- End cap for a robot arm's joint. It keeps dust and cleaning water off the drive board and comes off for service.
- Datum: the joint's axis, with height zero where the side neck's axis crosses it.
- The barrel is 120 mm outside and 110 inside. Its rim is a slanted plane that crosses the axis at 45 mm and rises 13° toward the neck.
- On the rim lies a foam ring 3 mm thick, which seals when squeezed to 2.
- Three seats with M3 threads stand at 57.1 mm, on a 37 mm radius, at 60°, 180° and 300° from the neck.
- Motor leads loop up to about 60 mm high, as far out as 50 mm from the axis, at 120° from the neck.
- Staff may touch it: round edges, nothing proud.
- 60 a year.

A slanted rim, a slanted top and inner pillars would need a complicated mould, and 60 a year do not pay for one. Nylon powder printing builds the shape without supports, and PA12 is tough enough for knocks. It is dyed.

The cap continues the 120 mm barrel with a 2.5 mm wall. Its top crosses the axis at 68 mm and leans 6°, which leaves 2 to 3 mm over the motor leads. The crown is rounded by 12 mm.

Three pillars, 10 mm across, reach down to the seats. They, not the foam, stop the cap: its rim then stands 2 mm off the barrel, so the foam is squeezed by exactly a third however hard the screws are turned. The M3 heads sit on 2 mm floors at the bottom of 6.6 mm wells, below the surface. On a joint whose cap faces up, the wells hold cleaning water, which would creep under bare heads and through the 3.4 mm holes, 0.2 mm clear of the screws all round, to the drive board. So each head is bedded in neutral-cure silicone, which gives off no acid to corrode the board. It cures for a day before the joint is washed, and is scraped off and laid afresh whenever the cap has been off.

The model, in CadQuery:

```python
"""Large cap."""

import cadquery as cq

CLEARANCE = {2.5: 2.9, 3: 3.4, 4: 4.5, 5: 5.5, 6: 6.6, 8: 9.0}
r, rim, slant, top, top_slant, crown = 60, 45, 13, 68, 6, 12
bearing = (25, 37, 7)
posts, upper_post = 37, 25
PCB = 1.6
CAP_WALL = 2.5
BEARING_LIP = 1.5
rear = 7
case_top = rear + bearing[2] + 2 * BEARING_LIP
board_z = case_top + 12
post_top = board_z + PCB + upper_post
CAP_GAP = 2
FLOOR = 1.5


def rim_plane(z=rim, slant=slant):
    """The slanted plane on which the cap sits; it rises toward the neck."""
    return cq.Workplane("XY").transformed(offset=(0, 0, z), rotate=(0, -slant, 0))


def cap_body(inset):
    above = rim_plane(top - inset, top_slant).rect(4 * r, 4 * r).extrude(2 * top)
    return (
        cq.Workplane("XY")
        .circle(r - inset)
        .extrude(2 * top)
        .cut(above)
        .faces(">Z")
        .edges()
        .fillet(crown - inset)
    )


def cap_seats(d, z=0):
    """Rods that stand on the three seats, or z above them."""
    return (
        cq.Workplane("XY", origin=(0, 0, post_top + FLOOR + z))
        .polarArray(posts, 60, 360, 3)
        .circle(d / 2)
        .extrude(top)
    )


below_rim = rim_plane().workplane(offset=CAP_GAP).rect(4 * r, 4 * r).extrude(-2 * top)

result = (
    cap_body(0)
    .cut(cap_body(CAP_WALL))
    .union(cap_seats(10).intersect(cap_body(1)))
    .cut(cap_seats(6.6, 2))
    .cut(below_rim)
    .cut(cap_seats(CLEARANCE[3]))  # the screws' heads are bedded in silicone against water in the wells
)
```
